Each end of a tow tractor's drive axle is sprung by a rubber block, 100 mm in diameter, with an M16 stud 34 long pointing down from its flat lower face. The block must rest on the axle's arm, a 15 mm plate on edge whose top edge runs fore and aft from 54 behind the stud to 45 ahead. The arm does not lie under the stud: its inner face is 18 outboard. Directly behind its top edge the arm rises as a bump stop, and the tyre's side runs about 60 outboard of the stud. The block's lower face may stand up to 12 above the arm's edge, and a self-locking nut 24 across flats and 19.6 high with its nylon insert must be tightened from below. The block presses with 2.6 kN at rest and 11 kN at the end of its travel, in road spray. 200 a year.

The arm's offset makes this a bracket, not a washer. About 72 per cent of the rubber's face lies inboard of the arm, with its centre 30 mm from the arm's face. At full travel that is 8 kN x 30 mm = 240 N m.

A square plate of 104 mm, welded along the arm's edge, has a section modulus of 1,733 mm³ at 10 mm thickness and sees 138 MPa. At 8 mm it would see 216, too close to the yield of S235. At rest it is about 32 MPa.

104 mm gives the rubber's whole face support with 2 mm to spare all round, and the corners are rounded to 12 mm. The plate stays 2 mm clear of the bump stop and about 8 mm clear of the tyre. The 17.5 mm hole leaves the stud some play. Below the plate 24 mm of stud remain for the nut, whose corners clear the arm by 4 mm. A 5 mm fillet weld would fill that gap and keep the nut from seating, so on the arm's inner side the weld must be left out for 15 mm either way of the stud. There the load presses the plate onto the arm anyway. It is laser-cut and flat.

The part in CadQuery (millimetres):

```python
"""Spring seat."""

import cadquery as cq

PLATE = 10
CLEARANCE = {3: 3.2, 4: 4.5, 5: 5.5, 6: 6.6, 8: 9, 10: 11, 12: 13.5, 16: 17.5}

plate = (
    cq.Workplane("XY")
    .box(104, 104, PLATE, centered=(True, True, False))
    .edges("|Z")
    .fillet(12)
    .faces(">Z")
    .workplane()
    .hole(CLEARANCE[16])
    .translate((0, 0, -PLATE))
)

result = plate
```
